Where the drain shaft of a steriliser passes the deck it needs a guide, which also keeps a spill on the deck from running down the hole. The deck is 1.5 mm stainless sheet with a 20.5 mm round hole. The shaft is 12 mm in diameter, vertical and central in the hole. It is turned by hand through 90 degrees, a few times a day, and is held again at a valve some 590 mm lower. The only load is the sideways push of a hand on the knob. That knob's hub turns 7 mm above the deck. A label with a 37 mm opening is stuck round the hole. Below the deck there is free space, with good access before the deck is fitted. Water and ethanol are wiped over the top. Make it for 600 machines a year.

This is a threaded bush with a hexagonal head, clamped to the deck by a thin M20 × 1.5 nut from below. It is turned from 30 mm hexagon bar, so the head needs no milling. 303 stainless cuts freely and stands water and ethanol.

The head is 5 mm high, so the mouth of the bore stands above any film of water on the deck, and 2 mm remain under the knob. Over its corners it measures 34.6 mm and fits inside the label's opening. Across its flats it overlaps the 20.5 mm hole by 4.75 mm on each side.

The bore is 12.5 mm, a loose 0.25 mm round the shaft, because this is slow hand motion and the valve below fixes the shaft's other end. It guides over 19 mm. Under the head a relief, 17.6 mm in diameter and 2.5 long, lets the threading tool run out, so that the nut can close fully on the thin sheet.

The part in CadQuery (millimetres):

```python
"""Deck bush."""

import math

import cadquery as cq

ROD_D = 12

HEX_H = 5
DECK_BUSH, BUSH_AF = [(9, -14), (10, -13), (10, -2.5), (8.8, -2.5), (8.8, 0)], 30  # M20 x 1.5

bush = (
    cq.Workplane("XZ")
    .polyline([(0, DECK_BUSH[0][1]), *DECK_BUSH, (0, 0)])
    .close()
    .revolve(360, (0, 0, 0), (0, 1, 0))
)
head = cq.Workplane("XY").polygon(6, BUSH_AF / math.cos(math.pi / 6)).extrude(HEX_H)

result = bush.union(head).faces(">Z").workplane().hole(ROD_D + 0.5)
```
